Grease must stay inside the shoulder reducer of a robot arm while a belt-driven shaft enters it, and this cap closes the reducer and holds that shaft. From the reducer's input face outward, the reducer offers a Ø68 mouth, a Ø107 flange and eight M5 screws on a 96 mm circle. A 71 × 1 O-ring in a groove in that face seals against the cap. The shaft's flanged bearing (15 × 28 × 7, its flange Ø30.5 and 1.5 thick) ends at 8.7 mm, a 20 × 28 × 4 lip seal lies inward of it, a separate Ø51 ring holds the bearing down by four M3 on a 42 mm circle, and a Ø50 pulley rim turns 10.5 mm out. Thrust reaches 143 N either way, grease must be renewed with the pulley in place, and 1,500 caps are made a year.

The cap locates a bearing on the reducer's axis, so bore and spigot must agree. I turn it from a 6061 slug, spigot side first.

A Ø68 spigot, 2.5 mm deep, centres it in the reducer's mouth. The flange is 4 mm thick where the M5 screws pass. Towards the middle it rises in two steps, to 6.3 mm under the retaining ring and 7.2 under the bearing's flange, so the ring can press on the bearing alone.

One straight Ø28 bore takes both bearing and seal, as they share that outside diameter. Thrust one way goes from the bearing's flange into the hub, and the other way into the retaining ring's screws. Their threads are 5.5 mm deep and blind, so no grease gets out.

Two M4 grease ports lie opposite each other on a 62 mm circle. That is outside the Ø50 pulley rim, so they can be reached with the pulley on.

CAD program (OpenSCAD, mm):

```openscad
// Shoulder input cap.

$fn = 96;
eps = 0.01;

PLAY = 0.03;  // a pilot is this much under its bore

// The strain wave unit that the cap closes
flange = 107;
mouth = 68;
screws = [8, 5, 96, 0];  // count, thread, circle, first angle
screw_clearance = 5.5;

CAP_THICK = 4;
CAP_HUB = 8.7;
BEARING_FLANGE = 1.5;  // thickness of the F6902's flange; this shaft's bearing takes thrust both ways
CAP_SPIGOT = 2.5;
CAP_BORE = 28;

GREASE_PORT = 4;

RETAINER_R = 25.5;
RETAINER_SEAT = 6.3;
RETAINER_PILOT = 32;
RETAINER_SCREWS = [4, 3, 42, 45];
RETAINER_PITCH = 0.5;
RETAINER_DEPTH = 5.5;

point = 140;     // the drill's point angle
chip_room = 2.5; // pitches that a blind hole is drilled past the tap's tip


// The same anticlockwise profile with its square outer corners broken.
function chamfered(profile, size = 0.3) =
    let (n = len(profile))
    [for (i = [0 : n - 1])
        let (p = profile[i],
             back = profile[(i + n - 1) % n] - p,
             on = profile[(i + 1) % n] - p)
        each cross(back, on) < 0
            ? [p + size * back / norm(back), p + size * on / norm(on)]
            : [p]];

module circle_of(count, diameter, first = 0) {
    for (k = [0 : count - 1])
        rotate([0, 0, first + 360 * k / count])
            translate([diameter / 2, 0, 0])
                children();
}

module pattern(screws) {
    circle_of(screws[0], screws[2], screws[3]) children();
}

module through_hole(d, start, end) {
    translate([0, 0, start - eps])
        cylinder(d = d, h = end - start + 2 * eps);
}

// A blind tapped hole, down from z = 0.
module tapped_hole(d, pitch, depth) {
    r = d / 2;
    core = (d - pitch) / 2;
    drilled = depth + chip_room * pitch;  // depth of the drill's full diameter
    rotate_extrude()
        polygon([
            [0, eps], [0, -drilled - core / tan(point / 2)],
            [core, -drilled], [core, -depth],
            [r, -depth], [r, eps]
        ]);
}

// Closes the reducer. The flange of an F6902 lies on its hub, and the lip seal against that bearing's outer ring.
module input_cap_body() {
    bore = CAP_BORE / 2;
    pilot = (mouth - PLAY) / 2;
    hub = RETAINER_PILOT / 2;
    top = CAP_HUB - BEARING_FLANGE;
    rotate_extrude($fn = 288)
        polygon(chamfered([
            [bore, -CAP_SPIGOT], [pilot, -CAP_SPIGOT], [pilot, 0],
            [flange / 2, 0], [flange / 2, CAP_THICK],
            [RETAINER_R, CAP_THICK], [RETAINER_R, RETAINER_SEAT],
            [hub, RETAINER_SEAT], [hub, top], [bore, top]
        ]));
}

difference() {
    input_cap_body();

    // screw holes
    pattern(screws)
        through_hole(screw_clearance, 0, CAP_THICK);

    // Grease inlet and outlet, to both sides of the belt and outside the pulley's rim.
    circle_of(2, mouth - 6)
        through_hole(GREASE_PORT, -CAP_SPIGOT, CAP_THICK);

    // retainer screws
    translate([0, 0, RETAINER_SEAT])
        pattern(RETAINER_SCREWS)
            tapped_hole(RETAINER_SCREWS[1], RETAINER_PITCH, RETAINER_DEPTH);
}
```
